Upper shell of a toy's infrared handset, 200,000 a year. Datum: middle of the handset; x right, y toward the emitter's end, z up from the joint with the lower shell.

- Lower shell: outline about 101 x 62 mm, with 4.56 mm locating sockets and 2.2 mm thread-forming screws, whose tips reach z = 4.2, at (±41, -22.5) and (±40, 20.5). Its rests press the circuit board upward.
- Board: 1.2 mm thick, upper face at z = 3.9, with 2.4 mm holes at (±12.5, 19) and (13.6, -3.6). This shell must locate it.
- Key mat: 0.8 mm of silicone on the board, with 2.4 mm holes in line with the board's, to be held flat between the keys.
- 27 keys, tops at z = 8.7, travel 1 mm at about 3 N: a five-way pad round each of (±22.7, 10), three keys on the middle line, and seven on each side below y = 0. None may jam or sink below the face.
- A 5 mm emitter looks out at the end, at x = 0, z = 0. A lamp shows at (0, 21.3).
- A child's hands, indoors.

The keys decide the heights. The face is at z = 8, and the panel round the keys is sunk to 7.5. A key then stands 1.2 mm proud, and still 0.2 mm when it is pressed in by 1 mm. Each hole has 0.2 mm of room all round and widens outward, so the soft keys don't catch.

The shell is ABS, injection moulded with 1.8 mm walls, or 1.3 mm at the sunk panel. It also does the locating. Three 2.2 mm pegs pass through mat and board, and their 3.2 mm shoulders press on the mat. Seven more studs, 2 mm thick, press it between the keys, so a pressed key doesn't lift its neighbours. The lower shell's rests push from the other side. The mat's top lies at z = 4.7, and shoulders and studs that ended there would touch the mat but not squeeze it. All ten therefore reach 0.1 mm further, down to z = 4.6.

Four posts with 4.4 mm spigots line up the two shells and take the screws from below, out of sight. The emitter's opening is half of a 5.6 mm hole in the rim, so it draws with the mould. The lamp has a 2 mm hole.

CAD program (FreeCAD, mm):

```python
"""Remote top."""

import math
import FreeCAD as App
import Part
from FreeCAD import Vector

WALL = 1.8
DRAFT = 1.2
RIB_DRAFT = 1.0
PIN_DRAFT = 0.7
SKIN_DRAFT = 2.0
PLAY = 0.2  # all round each key
ABOVE, BELOW = 40, -1  # heights that clear every half shell
PILOT_D = 1.8
POST_D = 4.5
SPIGOT = 0.8
BOARD = 1.2
BOARD_HOLE_D = 2.4
REMOTE_HALF = [(21.6, -26, 1), (27.7, -31.7, 4), (41.4, -31.7, 4), (50.8, -21.2, 4), (44, 8.3, 2), (49, 19.5, 4), (42, 30, 4), (27, 30, 4), (24, 28, 1)]
KEY_PANEL_HALF = [(35.5, -19.5), (39, -15.5), (35, 8), (35, 21), (32.5, 23.5)]
PAD_AT, PAD_KEY, ARROW_HALF = (22.7, 10), 6, [(3.4, 4.5, 0.6), (6.6, 7.7, 0.6), (5.5, 9, 0.6)]
CENTRE_KEYS = [[(8.5, 11.2, 0.8), (8.5, 13.8, 0.8), (6.5, 15.8, 0.8)], [(0, 2, 2), (7.5, 5.2, 0.8), (7.5, 9.2, 0.8)], [(4.8, -11.8, 0.6), (6.5, -9.7, 0.6), (4.8, -7.6, 0.6)]]
KEY_SIZE = (9.4, 4.2)
KEY_ROWS = [(-3.6, (6.3, 22.7)), (-9.7, (17, 28.4)), (-15.6, (5.6, 17, 28.4))]
LAMP_AT, LAMP_HOLE_D = (0, 21.3), 2
BUMPER_STEPS = [[(27.5, -33), (41.5, -33), (39, -28.8), (30, -28.8)], [(30, 27.2), (39.5, 27.2), (42, 31.5), (27.5, 31.5)]]
REMOTE_TOP = 8
REMOTE_EDGE = 1.4
EMITTER_HOLE_D = 5.6
REMOTE_SCREWS = [(way * x, y) for x, y in ((41, -22.5), (40, 20.5)) for way in (1, -1)]
MAT_Z, REMOTE_PEGS = 3.9, [(-12.5, 19), (12.5, 19), (13.6, -3.6)]
MAT = 0.8
MAT_SQUEEZE = 0.1  # how far shoulders and studs press into the mat
MAT_STUDS = [(-13.6, -3.6), *((way * 32.8, y) for y in (19, -3.6) for way in (1, -1)), (-9.4, -9.7), (9.4, -9.7)]
REMOTE_BOARD_HALF = [(36, -21, 1), (36, 23.5, 1)]


def tan(degrees):
    return math.tan(math.radians(degrees))


def polar(centre, radius, degrees):
    return centre[0] + radius * math.cos(math.radians(degrees)), centre[1] + radius * math.sin(math.radians(degrees))


def bearing(a, b):
    return math.degrees(math.atan2(b[1] - a[1], b[0] - a[0]))


def whole(half):
    """A symmetric outline from its right side."""
    return [*half, *((-x, *rest) for x, *rest in half[::-1] if x)]


def box(x0, x1, y0, y1, radius=0):
    return [(x0, y0, radius), (x1, y0, radius), (x1, y1, radius), (x0, y1, radius)]


def outline(corners, inset=0.0, z=0.0):
    """The closed line through the corners, moved in by inset."""
    points, turns = [Vector(c[0], c[1], z) for c in corners], []
    for k, corner in enumerate(corners):
        a = (points[k] - points[k - 1]).normalize()
        b = (points[(k + 1) % len(points)] - points[k]).normalize()
        angle, inward = math.atan2(a.cross(b).z, a.dot(b)), Vector(0, 0, 1).cross(a + b).normalize()
        tip = points[k] + inward * (inset / math.cos(angle / 2))
        if len(corner) > 2 and corner[2]:
            radius = max(corner[2] - math.copysign(1, angle) * inset, 0.1)
            leg, rise = radius * abs(math.tan(angle / 2)), math.copysign(radius / math.cos(angle / 2) - radius, angle)
            turns.append([tip - a * leg, tip + inward * rise, tip + b * leg])
        else:
            turns.append([tip])
    edges = []
    for turn, following in zip(turns, [*turns[1:], turns[0]]):
        if len(turn) > 1:
            edges.append(Part.Arc(*turn).toShape())
        edges.append(Part.makeLine(turn[-1], following[0]))
    return Part.Wire(edges)


def prism(corners, z0, z1, inset=0.0, draft=DRAFT, true_at=None):
    """An outline raised from z0 to z1. It narrows upward by draft, and has its size at true_at (or at z0)."""
    true_at = z0 if true_at is None else true_at
    return Part.makeLoft([outline(corners, inset + (z - true_at) * tan(draft), z) for z in (z0, z1)], True, True)


def cone(at, d, z0, z1=ABOVE, draft=-RIB_DRAFT):
    """A round boss or hole of diameter d at z0. It narrows upward by draft."""
    return Part.makeCone(d / 2, d / 2 - (z1 - z0) * tan(draft), z1 - z0, Vector(*at, z0))


def bore(at, d, z0, z1=ABOVE):
    return Part.makeCylinder(d / 2, z1 - z0, Vector(*at, z0))


def half_of(body):
    """The body above the parting."""
    return body.common(Part.makeBox(400, 600, 100, Vector(-200, -200, 0)))


def pilot(at, z0=BELOW, z1=ABOVE):
    """The cored hole that a screw forms its thread in."""
    return cone(at, PILOT_D, z0, z1, PIN_DRAFT)


def posts(places, z0=BELOW):
    return [cone(at, POST_D, z0) for at in places]


def spigots(places):
    """The posts' tips, which locate the other half."""
    return [bore(at, POST_D - 0.1, -SPIGOT, 0.5) for at in places]


def key_outlines():
    """Two five-way pads, two keys between them, and three rows below."""
    keys = [whole(half) for half in CENTRE_KEYS]
    for way in (1, -1):
        x, y = way * PAD_AT[0], PAD_AT[1]
        keys.append(box(x - PAD_KEY / 2, x + PAD_KEY / 2, y - PAD_KEY / 2, y + PAD_KEY / 2, 0.8))
        keys += [[(*polar((x, y), math.hypot(u, v), turn + bearing((0, 0), (u, v))), r) for u, v, r in whole(ARROW_HALF)] for turn in (0, 90, 180, 270)]
        keys += [box(way * x - KEY_SIZE[0] / 2, way * x + KEY_SIZE[0] / 2, y - KEY_SIZE[1] / 2, y + KEY_SIZE[1] / 2, 0.8) for y, places in KEY_ROWS for x in places]
    return keys


def remote_form(depth, inset=0.0):
    top, edge = depth - inset, REMOTE_EDGE - inset / 2
    levels = [(BELOW, -tan(SKIN_DRAFT)), (top - edge, (top - edge) * tan(SKIN_DRAFT)), (top, top * tan(SKIN_DRAFT) + edge)]
    return Part.makeLoft([outline(whole(REMOTE_HALF), inset + lean, z) for z, lean in levels], True, True)


def emitter_notch():
    start, end = REMOTE_BOARD_HALF[-1][1] - 1, REMOTE_HALF[-1][1] + 2
    notch = Part.makeCylinder(EMITTER_HOLE_D / 2, end - start, Vector(0, start, 0), Vector(0, 1, 0))
    notch.rotate(Vector(0, start, 0), Vector(0, 1, 0), 90)  # keeps the seam below the parting
    return notch


def key_holes():
    return [*(prism(key, MAT_Z, REMOTE_TOP + 1, -PLAY, -DRAFT, REMOTE_TOP - WALL) for key in key_outlines()), bore(LAMP_AT, LAMP_HOLE_D, MAT_Z, REMOTE_TOP + 1)]


pegs = [cone(at, BOARD_HOLE_D - 0.2, MAT_Z - BOARD - 0.5) for at in REMOTE_PEGS]
pegs += [cone(at, d, MAT_Z + MAT - MAT_SQUEEZE) for places, d in ((REMOTE_PEGS, 3.2), (MAT_STUDS, 2)) for at in places]  # they hold the mat on the board
steps = [[(way * x, y) for x, y in step[::way]] for step in BUMPER_STEPS for way in (1, -1)]

part = half_of(remote_form(REMOTE_TOP))
part = part.cut(remote_form(REMOTE_TOP, WALL).cut(posts(REMOTE_SCREWS) + pegs))
part = part.cut(emitter_notch())
part = part.fuse(spigots(REMOTE_SCREWS)).removeSplitter()
part = part.cut([pilot(at, z1=REMOTE_TOP - WALL) for at in REMOTE_SCREWS])
part = part.cut([prism(corners, REMOTE_TOP - 0.5, REMOTE_TOP + 1, draft=-30) for corners in (whole(KEY_PANEL_HALF), *steps)])
part = part.cut(key_holes())

result = part
Part.show(result)
```
